Four of these hold a drone's battery down on its sponge seal, each by catching a fixed stud as a thumb slider moves it 6 mm; we need 8,000 a year. The datum is the slider's underside at its screw, with x toward the stud. When shut, the stud stands at x 8.5; it has a 4 mm neck and a 7 mm head whose lower face is 3 mm below the datum, with 2.1 mm of neck under it. The slider has a key 6 × 4.6 mm, 0.8 mm deep, and takes a 2.2 mm screw from below. The lid's inner face lies 0.2 mm above the datum and has notches 0.5 mm deep at x -15 and -21. Closing must squeeze the seal by 0.8 mm; allow 30 N of pull per stud. Wet and salty.

One piece has to be a wedge, a hook and a spring. PA6-GF30 is stiff enough for the fork and still bends as a thin tail, and a mould forms all three at once.

The fork is 1.8 mm thick and slides under the stud's head, with 0.3 mm left below it. Its last 4.5 mm slopes down by 1.2 mm. That is 0.4 mm more than the seal's squeeze, so the tip finds its way under before it starts to pull. The head bears where the slope begins, so at the fork's root 30 N × 2.4 mm / 4.9 mm³ = 15 MPa. The body is weaker where the screw's hole and the key's pocket cut it: up to 30 N × 6.9 mm / 4.8 mm³ = 43 MPa. Wet PA6-GF30 breaks at about 100 MPa, so it holds.

The tail is 7 mm wide and 1 mm thick, with a 0.7 mm tooth 10 mm from its root. Leaving a notch bends it by 0.5 mm, which takes about 4 N across and, on 45° flanks with friction, 7 to 8 N at the thumb.

A pocket fits the slider's key, so the fork can't swing off the stud.

The model, in build123d:

```python
"""Latch hook. Its fork slides under the stud's head on a ramp, and the tooth on its tail holds it shut or open with about 8 N"""

from build123d import *

LID_WALL = 2
HOOK_W = 9
HOOK_TOP = 2.4
HOOK_T = 1.8
HOOK_DROP = 3
STUD_AT = 8.5
HOOK_KEY, HOOK_TIP, HOOK_RAMP = (6, 4.6, 0.8), 2.9, (4.5, 1.2)  # the ramp falls 0.4 more than the seal is squeezed
DETENT_ROOT, DETENT_AT, DETENT_W, DETENT_T, DETENT_DEEP = -5, -15, 7, 1, 0.5  # a springy tail that clicks in, shut and open
STUD_NECK_D = 4
HOOK_Z = -LID_WALL - 0.2  # top of the hook (z = 0 here), from the lid's face under the slider


def outline(points, radius=0, on=Plane.XY):
    """A polygon with rounded corners; a third number in a point is that corner's own radius."""
    face = Face(Wire.make_polygon([p[:2] for p in points]))
    for p in points:
        if r := p[2] if len(p) > 2 else radius:
            face = face.fillet_2d(r, [face.vertices().sort_by_distance((*p[:2], 0))[0]])
    return on * (face if face.normal_at().Z > 0 else -face)


def oblong(x0, x1, y0, y1, radius=0, on=Plane.XY):
    return outline([(x0, y0), (x1, y0), (x1, y1), (x0, y1)], radius, on)


def facing(y):
    """The plane of x and z at y; it looks forward."""
    return Plane.XZ.offset(-y)


def detent_plan(x, top, high, wide):
    """The section of the detent's tooth and of its notches: flanks at 45 degrees."""
    land = 0.2
    return outline([(x - land - high, top - high), (x + land + high, top - high), (x + land, top), (x - land, top)], 0, facing(wide / 2))


fork, tip, (run, fall), tooth = -HOOK_DROP, STUD_AT + HOOK_TIP, HOOK_RAMP, DETENT_DEEP - LID_WALL - HOOK_Z
with BuildPart() as hook:
    extrude(outline([(DETENT_ROOT, 0), (4.35, 0), (4.5, fork), (tip - run, fork), (tip, fork - fall), (tip, fork - HOOK_T), (2.4, fork - HOOK_T), (2.25, -HOOK_TOP), (DETENT_ROOT, -HOOK_TOP)], 0, facing(HOOK_W / 2)), HOOK_W)
    extrude(oblong(DETENT_AT - 1.2, DETENT_ROOT, -DETENT_T, 0, 0, facing(DETENT_W / 2)), DETENT_W)
    extrude(detent_plan(DETENT_AT, tooth, tooth, DETENT_W), DETENT_W)
    with BuildSketch():
        RectangleRounded(HOOK_KEY[0] + 0.05, HOOK_KEY[1] + 0.05, 0.7)
    extrude(amount=-HOOK_KEY[2], mode=Mode.SUBTRACT)
    with BuildSketch():
        Circle(1.2)
        with Locations((STUD_AT + 2, 0)):
            SlotCenterToCenter(4, STUD_NECK_D + 0.5)
    extrude(amount=fork - HOOK_T, mode=Mode.SUBTRACT)

result = hook.part
```
